A spring in a prosthetic forearm helps to lift it through a woven belt, 11 mm wide and 0.5 mm thick. Design the roller that turns this belt inside the forearm. It runs on a fixed 4 mm stainless pin between two plastic walls 33 mm apart, and the belt runs midway between them. Fins on the case guide the belt's edges. The belt pulls with up to 48 N, so the roller bears at most about 100 N, and it turns slowly to and fro, about two turns each way, as the elbow bends. Sweat and dust get in, and nobody will oil it. The yearly number is 500.

With no oil and slow turning, acetal on a stainless pin runs dry and doesn't rust. The load is slight: 100 N over a 4 mm pin and 32 mm of bore is under 1 MPa.

The belt needs only the middle, so the roller is 10 mm in diameter over a width of 13 mm, 1 mm more than the belt at each side. It has no flanges, because the case already guides the edges.

Thinner hubs of 7 mm diameter run out to both sides and end 0.3 mm from each wall. They keep the roller under the belt without washers or spacers.

The bore is 4.1 mm, for an easy fit on the pin. Everything is round, so it is turned from rod: one hub and the bore first, then the other hub. At 500 a year a mould would hardly pay.

The part in build123d (millimetres):

```python
"""Belt roller."""

from build123d import *

BELT_WIDTH = 11
ROLLER_R = 5
CASE_INSIDE = 16.5
CASE_PIN_D = 4


def half_section(points):
    """The (radius, z) outline of a round piece."""
    return Plane.XZ * rounded(points)


def rounded(points):
    """A polygon; a third number rounds that corner."""
    face = Face(Wire.make_polygon([p[:2] for p in points]))
    for x, y, radius in (p for p in points if len(p) == 3):
        face = face.fillet_2d(radius, [face.vertices().sort_by_distance((x, y))[0]])
    return face if face.normal_at().Z > 0 else -face


half, rim = CASE_INSIDE - 0.3, BELT_WIDTH / 2 + 1
with BuildPart() as roller:
    revolve(half_section([(CASE_PIN_D / 2 + 0.05, -half), (3.5, -half), (3.5, -rim), (ROLLER_R, -rim), (ROLLER_R, rim), (3.5, rim), (3.5, half),
                          (CASE_PIN_D / 2 + 0.05, half)]))

result = roller.part
```
